Please design the cover for the opening in our waiter figure's back. It also carries the emergency stop and a sonar that looks level to the rear.

Datum: centre of the torso's upright seat, 690 mm above the floor.
- Seat: recess 84.8 x 110.8 mm (w x h), corner radius 6.4 mm; opening 76 x 102 mm, corner radius 22 mm. Pilot holes for 2.9 mm screws at ±35 across, ±48 up.
- Stop button: 16 mm thread, 30 mm head, 30 mm of body behind the panel, nut 19 mm across flats. It is struck downward with up to 100 N. The rear wheels are casters: they touch the floor 32 mm behind the seat when the robot drives forward, and 2 mm in front of it after it has backed. Keep the blow near the first line. A skid under the robot's tail, 5 mm off the floor, reaches 63 mm behind the seat. The robot weighs 10.6 kg, and we reckon its centre of gravity at least 50 mm in front of the seat.
- Sonar: board 45 x 20 mm; two 16 mm cans, 12 mm long, 26 mm apart; parts 3.5 mm high between them; two 2.2 mm screws at opposite corners, 41 mm apart across and 16 mm up.

Nothing may stand out more than 65 mm. Indoors; 20 a year.

A blow from behind would push the robot over; a downward one goes into its wheels. So the cover grows a box, 56 mm wide, 70 mm high and 54 mm deep, with the button in its roof, 36 mm behind the seat and, when the robot drives forward, only 4 mm behind the wheels' contact. After it has backed, the blow falls 38 mm behind their contact, and 100 N tips the robot with 3.8 N m. Its weight holds that: 104 N, at least 48 mm in front of the contact, gives 5 N m. The tail skid couldn't: once it has dropped 5 mm, the robot leans over 4 degrees, and the button, 750 mm up, has moved 58 mm back and hangs beyond the skid.

Plate, box and sonar seat come out as one piece in sintered PA12, dyed dark, with no tool to pay for. Plate and walls are 2 mm, the roof 3 mm. With 100 N in the middle of its 52 mm span, the roof sees 1,300 N mm; beside the 16.2 mm hole that is 23 MPa, about half of what PA12 takes.

The sonar lies low in the rear wall, below the button's body. A pad there is 10 mm thick, so the 12 mm cans stand 2 mm proud through 16.4 mm bores. A pocket 4.5 mm deep clears the parts between them.

Four screws hold the 84 x 110 mm plate in its recess.

CAD program (FreeCAD, mm):

```python
"""Hatch cover. Its box stands out through the uniform: the stop button on top is struck downward, over the casters, and a sonar looks to the rear."""

import FreeCAD as App
import Part
from FreeCAD import Vector

SIDES = (1, -1)  # the robot's right (+x in this program), then its left
FRONT = Vector(0, -1, 0)  # points down in this program, where y is up
REAR = Vector(0, 0, 1)
PILOT = {2.2: 1.7, 2.9: 2.3, 3: 2.3, 3.5: 2.8}  # pilot holes of tapping screws
SONAR_CANS = 26
HOLDER_T = 8
SONAR_HOLES = [(-20.5, -8), (20.5, 8)]
SONAR_RELIEF = (SONAR_CANS, 21, 4.5)  # between the cans, for the HC-SR04's crystal and its header's tails
WALL = 2
HATCH = (84, 110)
HATCH_T = 2
STOP_HOLE = 16.2
HATCH_HOLES = [(x, z) for x in (-35, 35) for z in (-48, 48)]
POD_W, POD_FOOT, POD_TOP, POD_DEPTH, POD_ROOF, STOP_OUT, REAR_SONAR_UP = 56, -28, 42, 54, 3, 36, -12  # on the hatch cover, from its middle


def span(x0, x1, y0, y1, z0, z1):
    return Part.makeBox(x1 - x0, y1 - y0, z1 - z0, Vector(x0, y0, z0))


def rod(d, start, way, length):
    return Part.makeCylinder(d / 2, length, Vector(*start), way)


def rounded_span(x0, x1, y0, y1, z0, z1, radius):
    """A box with its four edges along z rounded."""
    box = span(x0, x1, y0, y1, z0, z1)
    upright = [e for e in box.Edges if e.BoundBox.ZLength > (z1 - z0) / 2]
    return box.makeFillet(radius, upright)


def sonar_seat(depth):
    """What is cut behind the face that a sonar's board lies on: the bores of its cans, its screws' pilots, and the relief between the cans."""
    cans = [rod(2 * 8.2, (side * SONAR_CANS / 2, 0, 0), REAR, depth) for side in SIDES]
    pilots = [rod(PILOT[2.2], (x, y, 0), REAR, depth) for x, y in SONAR_HOLES]
    w, h, t = SONAR_RELIEF
    relief = span(-w / 2, w / 2, -h / 2, h / 2, 0, t)
    return relief.multiFuse(cans + pilots).removeSplitter()


def pod(grow):
    """The box on the hatch cover, grown or shrunk; z points to the rear and y up."""
    return rounded_span(-POD_W / 2 - grow, POD_W / 2 + grow, POD_FOOT - grow, POD_TOP + grow, 0, POD_DEPTH + grow, 5 + grow)


room = pod(-WALL)
room = room.cut(span(-POD_W, POD_W, POD_TOP - POD_ROOF, POD_TOP, 0, POD_DEPTH))
room = room.cut(span(-POD_W, POD_W, POD_FOOT, REAR_SONAR_UP + 13, POD_DEPTH - HOLDER_T - WALL, POD_DEPTH))  # the sonar's pad

p = rounded_span(-HATCH[0] / 2, HATCH[0] / 2, -HATCH[1] / 2, HATCH[1] / 2, 0, HATCH_T, 6)
for x, y in HATCH_HOLES:
    p = p.cut(rod(2 * 1.6, (x, y, 0), REAR, HATCH_T))
p = p.fuse(pod(0)).removeSplitter()
p = p.makeFillet(3, [e for e in p.Edges if e.CenterOfMass.z > POD_DEPTH - 0.001])
p = p.cut(room)
p = p.cut(rod(STOP_HOLE, (0, POD_TOP, STOP_OUT), FRONT, POD_ROOF))
p = p.cut(sonar_seat(HOLDER_T + WALL).translated(Vector(0, REAR_SONAR_UP, POD_DEPTH - HOLDER_T - WALL)))

result = p.removeSplitter()
Part.show(result)
```
